Air leaves a robot vacuum's blower through a rectangular nozzle and enters an exhaust duct that is already in place when the blower is lowered in from above. The seal closes the gap between the two. Seen along the air flow, with the nozzle's centre as datum, the passage is 16 mm wide and 12 mm high, and the nozzle's wall is 1.5 mm thick. The duct's face opposite starts 7.6 mm below the centre and leans by 1°, so that the gap is 2.7 mm at the passage's top and 2.9 mm at its bottom. To the left it is flat for 8.9 mm from the centre, then rounds away at a radius of 3.6 mm. The blower rests on rubber and may sit a millimetre off. Yearly volume: 100,000, one per robot.

The blower sits on rubber and the gap is uneven, which calls for a soft, thick seal: 5 mm self-adhesive foam of a soft grade, cut on a steel-rule die. With the blower in its true place it closes to between 2.7 and 2.9, a squeeze of 42 to 46%, so the lean needs no shaped part. With the blower a millimetre off either way it closes to between 1.7 and 3.9, a squeeze of 22 to 66%. Foam of 4 mm would do for the true place, but if the blower sat a millimetre further from the duct, it would keep a squeeze of only 3 to 8%, too little to seal.

The opening matches the passage, 16 by 12, and leaves the flow free. The frame is 4.2 wide all round, 24.4 by 20.4 outside. The nozzle's rim covers only 1.5 of that; with the blower a millimetre off, at least 0.5 of the rim still lies on the foam.

The adhesive side goes on the duct, which is there first, so the foam stays put as the blower slides down past it. At 5 mm, though, 2.3 of the foam stands in the nozzle's way, and the nozzle's lower edge could catch its top and peel it off. A slip of thin plastic laid over the foam leads the nozzle past, and is then drawn out upward. The lower leg hangs below the duct's face. Only 1.6 of it is backed, just enough for the nozzle's 1.5 rim, and this is where a leak would start. The left leg has 0.9 of flat face behind it. Beyond that the duct rounds away, but under the rim by no more than 0.4, even with the blower a millimetre to the left, and the foam takes that up.

CAD program (CadQuery, mm):

```python
"""Exhaust seal. The nozzle's centre lies at x = -20.5, y = 40; y points up, and z along the air flow, so the adhesive side is the one at the top of z."""

import cadquery as cq

BLOWER = (-41, 50)
NOZZLE = (BLOWER[0] + 12.5, BLOWER[0] + 28.5, 34, 46)
EXHAUST_SEAL_T, EXHAUST_SEAL_W = 5, 4.2  # thickness of the soft foam, which allows for a blower 1 off; width of the frame


def grown(box, by):
    return box[0] - by, box[1] + by, box[2] - by, box[3] + by


def prism(box, height, radius):
    """A block from z = 0 over the box x0, x1, y0, y1, with its upright edges rounded."""
    x0, x1, y0, y1 = box
    return (
        cq.Workplane("XY")
        .center((x0 + x1) / 2, (y0 + y1) / 2)
        .rect(x1 - x0, y1 - y0)
        .extrude(height)
        .edges("|Z")
        .fillet(radius)
    )


result = prism(grown(NOZZLE, EXHAUST_SEAL_W), EXHAUST_SEAL_T, 2).cut(prism(NOZZLE, EXHAUST_SEAL_T, 1))
```
